A patient's hand control on an exoskeleton belt has three push switches under one case, and needs the soft part that fingers press. Take the top of the circuit board as datum: switch tops are at 5 mm, the inside of the case roof at 10.4 and the rims round its openings at 13.2. The main switch sits under an oval opening of 26.8 by 20.8 mm; two others lie 28 mm below it and 12 mm to either side, under round openings of 8.8 mm. The board is bare at four spots, 16 mm either side of the main switch's centre line, 9 mm above and 14 mm below it. The case is 51 mm wide inside. Hands may be weak or clumsy, and the control is wiped with disinfectant; 100 a year.

Three loose keys would leave three open gaps for liquid and three pieces to fit. One silicone moulding puts all keys on a common web, 38 by 51 mm and 0.8 thick, which lies under the case roof and closes the openings from inside. The web is also where the mould parts.

The keys have 0.4 mm of room all round and stand 1 mm above the rims, with chamfered edges. The main key has a shallow 12 mm dish, so a finger finds it without looking.

Under each key a 3 mm stem ends 0.3 mm above its switch, so nothing is pressed at rest. Six tapered legs, 3.5 mm at the root, stand on the board and hold the web up against the case. Four of them take the bare spots round the main key. No screws or glue are needed.

With these four alone, the web runs on for 22 mm below the lower pair, and 0.8 mm of silicone is too limp to hold itself up. The two small keys can sink 0.3 mm onto their switches; they are too light to press them, but the web then leaves the roof and lets liquid in. So the other two legs stand 34 mm below the main switch and 12 mm to either side, just below the small keys. Pressed, a small key tips a little about its leg, and its stem, 6 mm away, still reaches the switch. The board's designer is asked to keep a 4 mm circle bare under each of these two legs.

CAD program (build123d, mm):

```python
"""Keypad. Three keys on one thin web, each with a stem over its switch. Six legs on the board hold it against the case.
Origin in the middle of the control's back, Y up, Z outward: the board's top is at Z = 7.6, the main switch at X = 0, Y = -5."""

from math import radians, tan
from build123d import *

CORE_DRAFT = 0.6
PCB_T = 1.6
PENDANT = (55, 110, 20)
PENDANT_WALL = 2
PENDANT_BOARD_Z = 6
SWITCH_H = 5
PENDANT_KEYS = [(0, -5, 13, 10), (-12, -33, 4, 4), (12, -33, 4, 4)]  # x, y, half axes
KEYPAD_LEGS = [(x, y) for x in (-16, 16) for y in (-19, 4)] + [(-12, -39), (12, -39)]  # the last two hold up the web at the small keys
CUT = Mode.SUBTRACT


def rod(d, z0, z1, at=((0, 0),), mode=Mode.ADD, on=Plane.XY):
    """Round bosses or holes between two heights over a plane."""
    with BuildSketch(on.offset(z0)) as s:
        with Locations(*[p[:2] for p in at]):
            Circle(d / 2)
    extrude(s.sketch, z1 - z0, dir=on.z_dir, mode=mode)


def pins(d, z0, z1, at, mode=Mode.ADD, on=Plane.XY, draft=CORE_DRAFT):
    """Rods that narrow from z0 by a mould's draft."""
    end = d / 2 - abs(z1 - z0) * tan(radians(draft))
    pin = Solid.revolve(Face(Wire.make_polygon([(0, 0, z0), (d / 2, 0, z0), (end, 0, z1), (0, 0, z1)])), 360, Axis.Z)
    add([on.location * Pos(*p) * pin for p in at], mode=mode)


def pad(size, z0, z1, at=((0, 0),), r=0, mode=Mode.ADD, on=Plane.XY):
    """Rectangular pads or pockets between two heights over a plane."""
    with BuildSketch(on.offset(z0)) as s:
        with Locations(*at):
            RectangleRounded(*size[:2], r) if r else Rectangle(*size[:2])
    extrude(s.sketch, z1 - z0, dir=on.z_dir, mode=mode)


def span(x0, x1, y0, y1, z0, z1, r=0, mode=Mode.ADD, on=Plane.XY):
    pad((abs(x1 - x0), abs(y1 - y0)), z0, z1, [((x0 + x1) / 2, (y0 + y1) / 2)], r, mode, on)


def keys(grow, z0, z1, mode):
    with BuildSketch(Plane.XY.offset(z0)) as s:
        for x, y, a, b in PENDANT_KEYS:
            with Locations((x, y)):
                Circle(a + grow) if a == b else Ellipse(a + grow, b + grow)
    extrude(s.sketch, z1 - z0, mode=mode)


under = PENDANT[2] - PENDANT_WALL
with BuildPart() as p:
    span(-19, 19, -41, 10, under - 0.8, under, 3)
    keys(0, under, PENDANT[2] + 1.8, Mode.ADD)
    chamfer(p.edges().group_by(Axis.Z)[-1], 0.8)
    pins(12, PENDANT[2] + 1.8, PENDANT[2] + 1, [PENDANT_KEYS[0][:2]], CUT, draft=60)  # dish of the main key
    rod(3, PENDANT_BOARD_Z + PCB_T + SWITCH_H + 0.3, under - 0.8, PENDANT_KEYS)
    pins(3.5, under - 0.8, PENDANT_BOARD_Z + PCB_T, KEYPAD_LEGS)

result = p.part
```
